This plate joins gearbox, tube and motor of an IP54 linear actuator, 20,000 a year, and holds the screw's bearing against 150 N either way, 450 N in a jam. From the screw's axis and the gearbox joint, z forward, it takes: an 8x19x6 bearing at z=5 to 11; a 3 mm gear axle at x=-18.6; a motor at x=-33, flange on z=5, with 13 mm pilot and two M3 screws at radius 12.5 (40 and 220 degrees); and a tube, 26 mm round with a chamber to x=20.4, ending at z=5.8 on a 1 mm gasket, with four 2.9 mm screws at radius 14.6 (55, 137, 223, 305 degrees). The 75x40 mm cover has a 2.5 mm dowel at (17.5, 7) and M3 screws at (15.9, ±13.8) and (-35.4, ±13.8), seats at z=-6 and leaves the joint 0.4 mm open; wires pass to motor and tube. A fifth 2.9 mm screw, at (15.1, 0), holds the switch strip in the tube's chamber. The plate also carries two wire connectors: the cable's, beside the motor's pinion, and the switches', at x=-24 to -12 and y=-14.8, whose 5x3.2 mm plug, wired to the strip, must pass through the plate from the tube's side.

Three gear centres, a tube and a motor meet here, so I cast one zinc plate and cut the bearing seat, pilot and pin holes in a single set-up from the gear side. Zinc casts the thin posts and small cored holes in one shot.

The bearing stands in a 22.3 mm boss. Forward thrust meets a 15.5 mm shoulder. Backward thrust meets a circlip in a 20 mm groove, where 450 N on 30 mm² of zinc is 15 MPa. The floor is 5 mm thick, hollowed to 2 mm between the bosses.

Four 6 mm posts reach back to the cover's seats and so set the 0.4 mm joint. Four lands, 0.8 mm high, do the same for the tube's gasket, so the tube stands on metal. A 9 mm collar guides the tube on, and is open on the side where the motor comes close. It stands 0.25 mm clear of the tube at its foot and 0.4 mm at its mouth, and the screws let the tube shift only 0.2 mm, so screws and lands hold the tube, not the collar.

The model, in FreeCAD:

```python
"""Gearbox plate."""

import math
import FreeCAD as App
import Part
from FreeCAD import Vector

DRAFT = 1
CORE_DRAFT = 2
LEAD_IN = 0.3
MODULE = 0.6
PINION_TEETH, WHEEL_TEETH, STEP_TEETH, OUTPUT_TEETH = 14, 34, 18, 44
AXLE_X = -MODULE * (STEP_TEETH + OUTPUT_TEETH) / 2
MOTOR_X = AXLE_X - MODULE * (PINION_TEETH + WHEEL_TEETH) / 2
CASE_R = 20
CASE_SIDE = 22
CASE_BEVEL = 3.5
CASE_CORNER_R = 3.5
END_GASKET_GAP = 0.8
PLATE_T = 5
TRAY_DEPTH, RIM_W, RIM_STEP = 3, 2.6, 0.6
COLLAR_L, COLLAR_GROW, COLLAR_PLAY = 9, 2, 0.25
COLLAR_VALLEY_R, COLLAR_EDGE_R, COLLAR_FOOT_R = 3, 0.8, 0.8
POST_D, POST_H = 6, 6  # posts for the cover screws, which also limit the gasket's squeeze
POSTS = [(x, side * y) for x, y in ((15.9, 13.8), (-35.4, 13.8)) for side in (1, -1)]
POST_TAP_DEPTH, POST_DRILL_DEPTH = 7.5, 8.5
M3 = 3
M3_DRILL = 2.5
M3_CLEAR = 3.4
AXLE_D = 3
AXLE_BOSS_D = 7
AXLE_FACE = 0.9
DOWEL_D = 2.5
DOWEL_X = 17.5
DOWEL_Y = 7
DOWEL_BOSS_D = 5.6
PIN_TIGHT = 0.02  # the plate's pin holes take undersize reamers
BEARING_D = 19
BEARING_W = 6
BEARING_SEAT_D = BEARING_D - 0.005  # 19 K7
BEARING_BOSS_D, BEARING_LIP, BEARING_SHOULDER_D = 22.3, 1.5, 15.5
BORE_GROOVE_D = 20
BORE_GROOVE_W = 1.1
GUARD_T, GUARD_OFF, GUARD_FROM, GUARD_TO, GUARD_H = 1.5, 7.9, -6, 3.2, 11  # carries the cable's connector clear of the pinion
FENCE_T, FENCE_FROM, FENCE_TO, FENCE_Y, FENCE_H = 1.4, -5, 4, -15, 8  # keeps the wires off the output gear
LEDGE_X, LEDGE_Y, LEDGE_L, LEDGE_W = -19, -16, 7, 5.4  # carries the switches' connector
WIRE_SLOT, WIRE_SLOT_W = ((12.8, -8.1), (16.6, -6.2)), 3.6  # lies inside the tube's gasket, and lets the switches' plug through
WIRE_HOLE_D, WIRE_HOLE_R, MOTOR_WIRE_ANGLES = 2.95, 15.9, (238, 283)
MOTOR_PILOT_D = 13
MOTOR_SCREW_R = 12.5
MOTOR_SCREW_ANGLE = 40
SHELL_D = 39
TUBE_R, TUBE_SIDE, TUBE_FLAT, TUBE_RIB_R, TUBE_VALLEY_R, TUBE_CORNER_R = 13, 20.4, 11.4, 3.2, 1.2, 0.8
TUBE_WALL = 1.4
PORT_CIRCLE_R, PORT_ANGLES = 14.6, (55, 137, 223, 305)
LAND_D, LAND_REACH = 8, 13.4  # the tube bottoms on four lands inside its gasket, so that it stands on metal
STRIP_SCREW_X = 15.1
SUPPLY_HEADING = 275


def polar(r, angle, x=0):
    return x + r * math.cos(math.radians(angle)), r * math.sin(math.radians(angle))


def slope(angle):
    return math.tan(math.radians(angle))


def by_guard(off, along):
    """A place off the motor's axis and along the cable's connector."""
    (x, y), (dx, dy) = polar(off, SUPPLY_HEADING - 90, MOTOR_X), polar(along, SUPPLY_HEADING)
    return x + dx, y + dy


PORTS = [polar(PORT_CIRCLE_R, a) for a in PORT_ANGLES]
MOTOR_SCREWS = [polar(MOTOR_SCREW_R, MOTOR_SCREW_ANGLE + a) for a in (0, 180)]


def outline(rounds, inset=0, z=0):
    """The smooth wire along the rounds (x, y, radius), counterclockwise; a hollow has a negative radius."""
    rounds = [(Vector(x, y, z), r - inset) for x, y, r in rounds]
    normals = []  # the wire's outward direction between each round and the next
    for (a, ra), (b, rb) in zip(rounds, rounds[1:] + rounds[:1]):
        way = b - a
        along = (ra - rb) / way.Length
        if abs(along) > 1 - 1e-9:  # the rounds touch
            along = math.copysign(1, along)
        across = math.sqrt(1 - along ** 2)
        normals.append(math.atan2(along * way.y - across * way.x, along * way.x + across * way.y))
    arcs = []
    for i, (centre, r) in enumerate(rounds):
        first = normals[i - 1]
        turn = (normals[i] - first) % (2 * math.pi)
        if r < 0:
            turn -= 2 * math.pi
        angles = (first, first + turn / 2, first + turn)
        arcs.append([centre + Vector(r * math.cos(a), r * math.sin(a), 0) for a in angles])
    edges = []
    for arc, following in zip(arcs, arcs[1:] + arcs[:1]):
        edges.append(Part.Arc(*arc).toShape())
        if (following[0] - arc[2]).Length > 1e-5:
            edges.append(Part.LineSegment(arc[2], following[0]).toShape())
    return Part.Wire(edges)


def drafted(rounds, start, end, angle=DRAFT, edge_r=0, inset=0):
    """The outline, drawn from z = start to z = end and narrowing by its draft; edge_r rounds the far edge."""
    height = abs(end - start)
    far = inset + height * slope(angle)
    if len(rounds) == 1:
        x, y, r = rounds[0]
        prism = Part.makeCone(r - inset, r - far, height, Vector(x, y, start), Vector(0, 0, end - start))
    else:
        prism = Part.makeLoft([outline(rounds, inset, start), outline(rounds, far, end)], True, True)
    if edge_r:
        prism = prism.makeFillet(edge_r, [e for e in prism.Edges if abs(e.CenterOfMass.z - end) < 1e-5])
    return prism


def disc(d, centre=(0, 0)):
    return [(centre[0], centre[1], d / 2)]


def slot(width, a, b):
    return disc(width, a) + disc(width, b)


def bore(d, mouth, end, centre=(0, 0), lead_in=LEAD_IN):
    """The room of a hole with a chamfered mouth at z = mouth."""
    x, y = centre
    chamfer = Part.makeCone(d / 2 + lead_in, d / 2, lead_in, Vector(x, y, mouth))
    return chamfer.fuse(Part.makeCylinder(d / 2, end - mouth - lead_in, Vector(x, y, mouth + lead_in)))


def case_outline():
    r = CASE_CORNER_R
    run = r * slope(22.5)
    ax, ay = CASE_SIDE - CASE_BEVEL - run, CASE_R - r
    bx, by = CASE_SIDE - r, CASE_R - CASE_BEVEL - run
    return [(MOTOR_X, 0, CASE_R), (ax, -ay, r), (bx, -by, r), (bx, by, r), (ax, ay, r)]


def case_room(inset, boss_d, r=0.7):
    """The room inside a gearbox half, less the screw bosses and the dowel's boss, which run into its wall."""
    half, side = CASE_R - inset, CASE_SIDE - inset
    boss_r, dowel_r = boss_d / 2, DOWEL_BOSS_D / 2
    reach = boss_r + r
    (px, py), (qx, qy) = POSTS[0], POSTS[2]
    # corners beside the posts at the motor
    left_x = qx - reach
    left_y = math.sqrt((half - r) ** 2 - (left_x - MOTOR_X) ** 2)
    right_x = qx + reach
    # corners beside the posts at the output
    end_x = px + half - r - py - math.sqrt(2) * reach
    side_y = -py + math.sqrt(2) * reach - (side - r - px)
    dowel_x = DOWEL_X - dowel_r - r
    dowel_y = py - math.sqrt(reach ** 2 - (px - dowel_x) ** 2)
    return [
        (MOTOR_X, 0, half),
        (left_x, -left_y, r),
        (qx, -qy, -boss_r),
        (right_x, r - half, r),
        (end_x, r - half, r),
        (px, -py, -boss_r),
        (side - r, side_y, r),
        (side - r, DOWEL_Y - dowel_r - r, r),
        (DOWEL_X, DOWEL_Y, -dowel_r),
        (dowel_x, dowel_y, r),
        (px, py, -boss_r),
        (end_x, half - r, r),
        (right_x, half - r, r),
        (qx, qy, -boss_r),
        (left_x, left_y, r),
    ]


def tube_outline(grow=0, side=None, valley_r=None, corner_r=None):
    """The round body, its four screw ribs and the flat-sided switch chamber."""
    body, flat, rib = TUBE_R + grow, TUBE_FLAT + grow, TUBE_RIB_R + grow
    side = side or TUBE_SIDE + grow
    valley = valley_r or TUBE_VALLEY_R - min(grow, 0.2)
    corner = corner_r or TUBE_CORNER_R + grow / 3
    reach = body + valley
    turn = math.degrees(math.acos((reach ** 2 + PORT_CIRCLE_R ** 2 - (rib + valley) ** 2) / (2 * reach * PORT_CIRCLE_R)))
    ribs = []
    for angle, (x, y) in zip(PORT_ANGLES, PORTS):
        ribs += [(*polar(reach, angle - turn), -valley), (x, y, rib), (*polar(reach, angle + turn), -valley), (0, 0, body)]
    # the first and the last rib run into the chamber's flats
    valley_x = PORTS[0][0] + math.sqrt((rib + valley) ** 2 - (flat + valley - PORTS[0][1]) ** 2)
    return [
        (side - corner, flat - corner, corner),
        (valley_x, flat + valley, -valley),
        *ribs[1:-2],
        (valley_x, -flat - valley, -valley),
        (side - corner, corner - flat, corner),
    ]


def plate_casting():
    """Die-cast zinc; z = 0 is the gasket face."""
    front, collar_end = PLATE_T, PLATE_T + COLLAR_L

    # the collar is open where the motor comes close
    gap_from, gap_to, gap_y = -1.25 * TUBE_R, -0.75 * TUBE_R, PORTS[1][1] + 0.5
    taper = COLLAR_L * slope(CORE_DRAFT)
    collar_gap = Part.makeWedge(
        gap_from + taper, front, taper - gap_y, -gap_y, gap_from,
        gap_to - taper, collar_end, gap_y - taper, gap_y, gap_to,
    ).rotated(Vector(0, 0, 0), Vector(1, 0, 0), 90)

    # the chamber's corners lie clear of the lands
    floor = drafted(tube_outline(corner_r=TUBE_WALL + 1), front, front + END_GASKET_GAP, 0, inset=TUBE_WALL + 0.1)
    floor = floor.common(Part.makeCylinder(LAND_REACH, collar_end))
    lands = []
    for x, y in PORTS:
        land = floor.common(Part.makeCylinder(LAND_D / 2, collar_end, Vector(x, y, 0)))
        lands.append(land.cut(Part.makeCylinder(M3_CLEAR / 2, collar_end, Vector(x, y, 0))))

    # the fillet at the collar's foot stops short of the plate's edge and of the motor
    rounds = tube_outline(COLLAR_GROW, CASE_SIDE, COLLAR_VALLEY_R)
    blend = drafted(rounds, 0, collar_end)
    blend = blend.fuse(Part.makeBox(4 * CASE_R, 4 * CASE_R, front, Vector(-2 * CASE_R, -2 * CASE_R, 0))).removeSplitter()
    foot = [e for e in blend.Edges if abs(e.CenterOfMass.z - front) < 1e-5 and e.CenterOfMass.Length < 1.5 * CASE_R]
    blend = blend.makeFillet(COLLAR_FOOT_R, foot)
    foot_end = front + COLLAR_FOOT_R * (1 - math.sin(math.radians(DRAFT)))  # where the fillet runs out on the collar
    foot_h = foot_end - (front - 1)
    shell_r = (SHELL_D + 1) / 2
    foot_room = drafted(case_outline(), front - 1, foot_end, inset=COLLAR_FOOT_R)
    foot_room = foot_room.cut(Part.makeCone(shell_r, shell_r + foot_h * slope(DRAFT), foot_h, Vector(MOTOR_X, 0, front - 1)))
    blend = blend.common(foot_room)

    collar = drafted(rounds, 0, collar_end, edge_r=COLLAR_EDGE_R).fuse(blend)
    collar = collar.cut(drafted(tube_outline(COLLAR_PLAY + COLLAR_L * slope(DRAFT)), collar_end, front))
    collar = collar.cut(collar_gap)

    plate = drafted(case_outline(), 0, front, edge_r=0.5)
    plate = plate.fuse(collar)
    plate = plate.multiFuse(lands + [drafted(disc(BEARING_BOSS_D), front, collar_end, edge_r=0.4)]).removeSplitter()
    plate = plate.cut(drafted(case_outline(), 0, RIM_STEP, 0, inset=RIM_W))
    plate = plate.cut(drafted(case_room(RIM_W, POST_D), RIM_STEP, TRAY_DEPTH, CORE_DRAFT, 0.4))

    ledge_x, ledge_y = LEDGE_L / 2 - 1, LEDGE_W / 2 - 1
    ledge = [(LEDGE_X + i * ledge_x, LEDGE_Y + j * ledge_y, 1) for i, j in ((-1, -1), (1, -1), (1, 1), (-1, 1))]
    guard = slot(GUARD_T, by_guard(GUARD_OFF, GUARD_FROM), by_guard(GUARD_OFF, GUARD_TO))
    fence = slot(FENCE_T, (FENCE_FROM, FENCE_Y), (FENCE_TO, FENCE_Y))
    plate = plate.multiFuse([
        *[drafted(disc(POST_D - 0.05, post), RIM_STEP, -POST_H) for post in POSTS],
        drafted(disc(BEARING_BOSS_D + 0.4), TRAY_DEPTH, BEARING_LIP, CORE_DRAFT),
        drafted(disc(AXLE_BOSS_D, (AXLE_X, 0)), TRAY_DEPTH, AXLE_FACE, CORE_DRAFT),
        drafted(guard, TRAY_DEPTH, TRAY_DEPTH - GUARD_H),
        drafted(ledge, TRAY_DEPTH, RIM_STEP, CORE_DRAFT),
        drafted(fence, TRAY_DEPTH, TRAY_DEPTH - FENCE_H),
    ]).removeSplitter()

    plate = plate.cut(drafted(disc(BEARING_SHOULDER_D), collar_end, front, CORE_DRAFT))
    screws = PORTS + [(STRIP_SCREW_X, 0)] + [(MOTOR_X + x, y) for x, y in MOTOR_SCREWS]
    cored = [disc(M3_CLEAR, screw) for screw in screws] + [slot(WIRE_SLOT_W, *WIRE_SLOT)]
    for hole in cored:
        plate = plate.cut(drafted(hole, TRAY_DEPTH, front, CORE_DRAFT))
    for a in MOTOR_WIRE_ANGLES:
        plate = plate.cut(drafted(disc(WIRE_HOLE_D, polar(WIRE_HOLE_R, a, MOTOR_X)), RIM_STEP, front))
    return plate


plate = plate_casting()
groove = PLATE_T - BORE_GROOVE_W
seat = bore(BEARING_SEAT_D, BEARING_LIP, PLATE_T + BEARING_W)
plate = plate.cut(seat.fuse(Part.makeCylinder(BORE_GROOVE_D / 2, BORE_GROOVE_W, Vector(0, 0, groove))))
for x, y, d, mouth in ((MOTOR_X, 0, MOTOR_PILOT_D, TRAY_DEPTH), (AXLE_X, 0, AXLE_D - PIN_TIGHT, AXLE_FACE), (DOWEL_X, DOWEL_Y, DOWEL_D - PIN_TIGHT, RIM_STEP)):
    plate = plate.cut(bore(d, mouth, PLATE_T, (x, y)))
tapped, drilled = POST_TAP_DEPTH - POST_H, POST_DRILL_DEPTH - POST_H
for x, y in POSTS:
    plate = plate.cut(bore(M3, -POST_H, tapped, (x, y), lead_in=0.15))
    plate = plate.cut(Part.makeCylinder(M3_DRILL / 2, drilled - tapped, Vector(x, y, tapped)))

result = plate.removeSplitter()
Part.show(result)
```
